In a small four-stage gearbox this double gear halves the speed coming from one nylon gear and drives another. It runs loose on a 2 mm steel shaft along z, between a collar at z = -6.8 and a gear face at z = 5.45 that is relieved round the shaft. Both partners turn on one parallel axis, 11.25 mm away, with module 0.5 teeth. The driver has 15 teeth from z = -3 to 1.2, above a disc of 7.95 mm radius that lies between z = -4.2 and -3, with face teeth up to z = -1.95. The driven gear has 30 teeth between z = 3.3 and 4.8, and starts as a 5.8 mm hub at z = 1.35. Expect 0.01 N m and 1,600 rpm at most, in grease. Make 20,000 a year.

Thirty teeth against the driver's 15 halve the speed, and 15 more drive the next 30; both pairs fit 11.25 mm at module 0.5. With nylon on both sides I choose acetal, moulded in one piece.

The wheel occupies z = -1.4 to 1, which keeps it above the driver's face teeth and below the next gear's hub. The pinion goes from there up to z = 5.2. It carries 0.01 N m / 3.75 mm = 2.7 N on 1.5 mm of face, about 12 MPa at the tooth root, light for acetal.

Below the wheel a slim hub runs down to z = -6.65. At 4.4 mm it passes the driver's disc with 1.1 mm to spare. It also makes the bore 11.85 mm long on a 2 mm shaft, so the gear leans by less than 1°. The bore is 2.15 mm, with a lead-in at the foot.

CAD program (build123d, mm):

```python
"""Second gear."""

import math
from build123d import *

UP = (Align.CENTER, Align.CENTER, Align.MIN)
RUN = 0.15
END_FLOAT = 0.15
PIN_D = 2
MODULE, PRESSURE, BACKLASH = 0.5, 20, 0.06
MIDDLE = (15, 0.2, 0.95)
LARGE = (30, -0.2, 1)
SECOND_WHEEL, SECOND_PINION_TOP = (-1.4, 1), 5.2
INNER_FLANGE_TOP, GEAR_HUB_D = -6.8, 4.4


def polar(r, degrees):
    return r * math.cos(math.radians(degrees)), r * math.sin(math.radians(degrees))


def gear_outline(teeth, shift, addendum):
    """Involute teeth, the first on +x."""
    pitch_r, pressure = MODULE * teeth / 2, math.radians(PRESSURE)
    base_r, tip_r, root_r = pitch_r * math.cos(pressure), pitch_r + MODULE * (addendum + shift), pitch_r - MODULE * (1.25 - shift)
    thickness = MODULE * (math.pi / 2 + 2 * shift * math.tan(pressure)) - BACKLASH

    def half(r):
        roll = math.acos(min(base_r / r, 1))
        return math.degrees(thickness / (2 * pitch_r) + math.tan(pressure) - pressure - math.tan(roll) + roll)

    flank = (root_r, (max(base_r, root_r) + tip_r) / 2, tip_r)
    with BuildSketch(mode=Mode.PRIVATE) as tooth:
        with BuildLine():
            upper, lower = (ThreePointArc(*[polar(r, hand * half(r)) for r in flank]) for hand in (1, -1))
            Line(upper @ 1, lower @ 1)
            Polyline(upper @ 0, (root_r - MODULE, 0), lower @ 0)
        make_face()
    with BuildSketch(mode=Mode.PRIVATE) as outline:
        Circle(root_r)
        with PolarLocations(0, teeth):
            add(tooth.sketch)
    return outline.sketch


hub_d = GEAR_HUB_D
hub_foot = INNER_FLANGE_TOP + END_FLOAT
wheel = SECOND_WHEEL
pinion = MIDDLE
pinion_top = SECOND_PINION_TOP

with BuildPart(mode=Mode.PRIVATE) as gear:
    extrude(Pos(0, 0, wheel[0]) * gear_outline(*LARGE), wheel[1] - wheel[0], dir=(0, 0, 1))
    extrude(Pos(0, 0, wheel[1]) * gear_outline(*pinion), pinion_top - wheel[1], dir=(0, 0, 1))
    with Locations((0, 0, hub_foot)):
        Cone(hub_d / 2 - 0.1, hub_d / 2, wheel[0] - hub_foot, align=UP)
    Hole((PIN_D + RUN) / 2)
    with Locations((0, 0, hub_foot)):
        Cone(PIN_D / 2 + 0.35, PIN_D / 2 + 0.05, 0.3, align=UP, mode=Mode.SUBTRACT)

result = gear.part
```
